Design the wheel that turns a catapult's tow rope round the head of its rail, from the inside of the rail to the top.

- Rope: 5 mm braided nylon. Its centreline comes in 32.5 mm below the axle and leaves 32.5 mm above it, a half turn.
- Axle: 10 mm, fixed, across a 54 mm space; spacers will fill what the wheel's middle leaves.
- Slot in the rail and in the block above it: 16 mm wide. The block's slot ends 38.5 mm above the axle, with 6 mm corner radii. Nothing else comes within 37 mm of the axle's centre.
- Load: 1.24 kN on the axle when cocked, and an estimated snatch of 1.8 kN at the end of each shot.
- Speed: rope at 13.6 m/s, about 4,000 rpm, in short bursts.
- Mud and rain; no greasing by customers.
- Quantity: 300 a year.

At 4,000 rpm with a snatch of 1.8 kN, I want a sealed ball bearing rather than a bush. A 6200 (10 × 30 × 9 mm) fits the axle and bears 2.36 kN static.

The rope's two lines set the pitch radius of 32.5 mm, so the groove's floor lies at 30 mm. The groove is 6 mm wide for the 5 mm rope, and its flanges rise to 35.5 mm, half a millimetre above the rope's outer side and inside the 37 mm limit. The width of 14 mm leaves 1 mm on each side between the slot's straight walls. In the rounded corners of the block's slot the chamfered rims clear by only 0.4 mm, so the block must be screwed down centred over the wheel.

The outer ring turns under its load and would creep in a loose seat, so the seat is fine-bored to 30 N7. The bearing goes in from one side against a 2.5 mm lip, and a groove behind it takes a circlip.

Rim, groove and seat are turned in one chucking, which keeps them concentric. Aluminium 6061 keeps the spinning mass low.

The part in FreeCAD (millimetres):

```python
"""Head sheave."""

import FreeCAD as App
import Part
from FreeCAD import Vector

SHEAVE_BEARING = (10, 16.4, 16.5, 30, 9)
SHEAVE_GRIP = 0.02
ROPE_D = 5
HEAD_PITCH_R = 32.5
SHEAVE_W = 14
SHEAVE_RIM, ROPE_GROOVE, CIRCLIP = 3, 6, (31.4, 1.2)  # groove and ring of DIN 472, 30


def turned(points):
    """A round piece about z from its half section (radius, z)."""
    corners = [Vector(r, 0, z) for r, z in points]
    section = Part.Face(Part.makePolygon(corners + corners[:1]))
    return section.revolve(Vector(0, 0, 0), Vector(0, 0, 1), 360)


pitch_r = HEAD_PITCH_R
stock = 0

half, seat_r, groove, rim = SHEAVE_W / 2, (SHEAVE_BEARING[3] - SHEAVE_GRIP) / 2, ROPE_GROOVE / 2, pitch_r + SHEAVE_RIM
bore = seat_r - stock
root, face, clip_r, clip_w, lip = pitch_r - ROPE_D / 2, SHEAVE_BEARING[4] / 2, CIRCLIP[0] / 2, CIRCLIP[1] + 0.1, SHEAVE_BEARING[3] / 2 - 2

result = turned([(lip, -half), (rim - 0.5, -half), (rim, 0.5 - half), (rim, -groove), (root, -groove), (root, groove), (rim, groove), (rim, half - 0.5), (rim - 0.5, half),
               (seat_r + 0.5, half), (bore, half - 0.5 - stock), (bore, face + clip_w), (clip_r, face + clip_w), (clip_r, face), (bore, face), (bore, -face), (lip, -face)])
Part.show(result)
```
